A ball bearing that carries a belt pulley sits in a bore in a robot's forearm, flush with a machined face. A shoulder at the bottom of the bore holds it when a fitter pulls the wrist's drive shafts forward out of the pulley. Something has to keep it from coming out at the face, above all when he pushes them back in.

The bearing is 47 mm outside. The pulley's shoulder, 38 mm across, turns in its middle. Two M5 threads, 11 deep, lie in the face at 35 mm on either side of the centre. The pulley's 54 mm flange begins 9 mm above the face. All of it lies at the bottom of a channel 63 mm wide, and the face will be milled to suit your outline.

Allow 200 N along the axis. The room is dry. 400 a year.

Only the bearing's outer ring may be touched. A 44 mm hole overlaps the ring by 1.5 mm all round and leaves 3 mm to the turning shoulder.

With 200 N shared by two screws, a flat plate is enough: 3 mm S235, laser cut, with no bending or machining. Plate and M5 heads together stand 8 mm high, under the 9 mm where the pulley's flange starts, and the heads lie outside that flange anyway.

The outline is a slot shape, 85 × 53 mm. It follows the two screws, with 7.5 mm from each hole's centre to the end, and leaves 5 mm on each side in the channel. The screw holes are 5.5 mm.

The model, in CadQuery:

```python
"""Bearing retainer."""

import math
import cadquery as cq

CLEAR = {3: 3.4, 4: 4.5, 5: 5.5, 6: 6.6, 8: 9, 10: 11, 12: 13.5, 20: 22}


def polar(r, degrees):
    return r * math.cos(math.radians(degrees)), r * math.sin(math.radians(degrees))


def bolt_circle(pcd, count, first=0):
    return [polar(pcd / 2, first + 360 * k / count) for k in range(count)]


SHEET = 3
RETAINER_RUN = 16
RETAINER_WIDTH = 53
RETAINER_BOLT = 5
RETAINER_BOLTS = bolt_circle(70, 2)
TUBE_PASSAGE = 44

# keeps the pulleys' bearing in the forearm
plate = (
    cq.Workplane("XY")
    .slot2D(2 * RETAINER_RUN + RETAINER_WIDTH, RETAINER_WIDTH)
    .circle(TUBE_PASSAGE / 2)
    .pushPoints(RETAINER_BOLTS)
    .circle(CLEAR[RETAINER_BOLT] / 2)
    .extrude(SHEET)
)

result = plate
```
